Background: a mixer drum overhangs from a hub welded through its thin floor. On its own the 1.5 mm floor would bend and tear. This part braces the hub's inner end and keeps wet mix out of the bearings inside it.

Requirements, with heights from the floor's inner face:
- Hub: a steel tube, 70 mm across, open at its inner end, 74 mm high.
- Floor: flat to 144 mm radius, then rising at 42°. Any hollow under the part is vented through the floor.
- The hub brings a moment of 430 Nm, whose direction goes once round the part with each turn of the drum.
- Gravel and mortar slide over it and must not lodge.
- It is joined for life and must be watertight toward the mix.
- Keep it light: the drum is tipped by hand.
- 20,000 a year.

Thin sheet is weak in bending but strong in its own plane. If the hub is held at two heights, the moment becomes a pair of opposite forces: 430 Nm/0.074 m = 5.8 kN, one in the floor and one here. Spread round the hub, that is 5,800/(π × 35 × 2) = 26 MPa in 2 mm sheet. A thick flat plate on the floor could also do it, but it would weigh far more.

So I press a shallow closed cone from DC01, 2 mm thick. Its flat top rests on the hub's end and reaches about 5 mm past it, which leaves room for the weld. The side slopes at 36° to the floor and ends at 144 mm radius, where the floor starts to rise and is stiffest. The slope and the 8 mm inner bend let the mix slide off, but the valley of about 100° between the cone and the rising floor can still hold mortar and needs rinsing. The edge is trimmed along the press's stroke. With no hole in it, the cone needs only a sound weld round its edge to keep water out.

CAD program (CadQuery, mm):

```python
"""Floor disc. z runs along the drum's axis toward the mouth, from the tilt axis; the floor's inner face, the brief's datum, is at z = -240."""

from math import atan2, cos, sin, tan
import cadquery as cq

FLOOR_Z = -240
FLOOR_R = 152
PAD_R, PAD_TOP_R, PAD_T, PAD_BEND = FLOOR_R - 8, 43, 2, 8  # the floor disc: a pressed cone that closes the hub and braces it to the floor's knee
BIG_BEARING = (35, 62, 14)
HUB_MOUTH = FLOOR_Z - 6
SPINDLE_SPAN = 40
LOWER_BEARING = HUB_MOUTH + 7
UPPER_BEARING = LOWER_BEARING + BIG_BEARING[2] + SPINDLE_SPAN
HUB_SHOULDER = UPPER_BEARING + BIG_BEARING[2]
HUB_TOP = HUB_SHOULDER + 5

slope = atan2(HUB_TOP - FLOOR_Z, PAD_R - PAD_TOP_R)


def bend(out, angle):
    """A point on the floor disc's bend, so far up from its underside and so far round from the top."""
    r = PAD_BEND + out
    return (
        PAD_TOP_R - PAD_BEND * tan(slope / 2) + r * sin(angle),
        HUB_TOP - PAD_BEND + r * cos(angle),
    )


disc = (
    cq.Workplane("XZ")
    .moveTo(0, HUB_TOP)
    .lineTo(*bend(0, 0))
    .threePointArc(bend(0, slope / 2), bend(0, slope))
    .lineTo(PAD_R, FLOOR_Z)
    .lineTo(PAD_R, FLOOR_Z + PAD_T / cos(slope))  # the edge is trimmed along the press's stroke
    .lineTo(*bend(PAD_T, slope))
    .threePointArc(bend(PAD_T, slope / 2), bend(PAD_T, 0))
    .lineTo(0, HUB_TOP + PAD_T)
    .close()
    .revolve(360, (0, 0, 0), (0, 1, 0))
)

result = disc
```
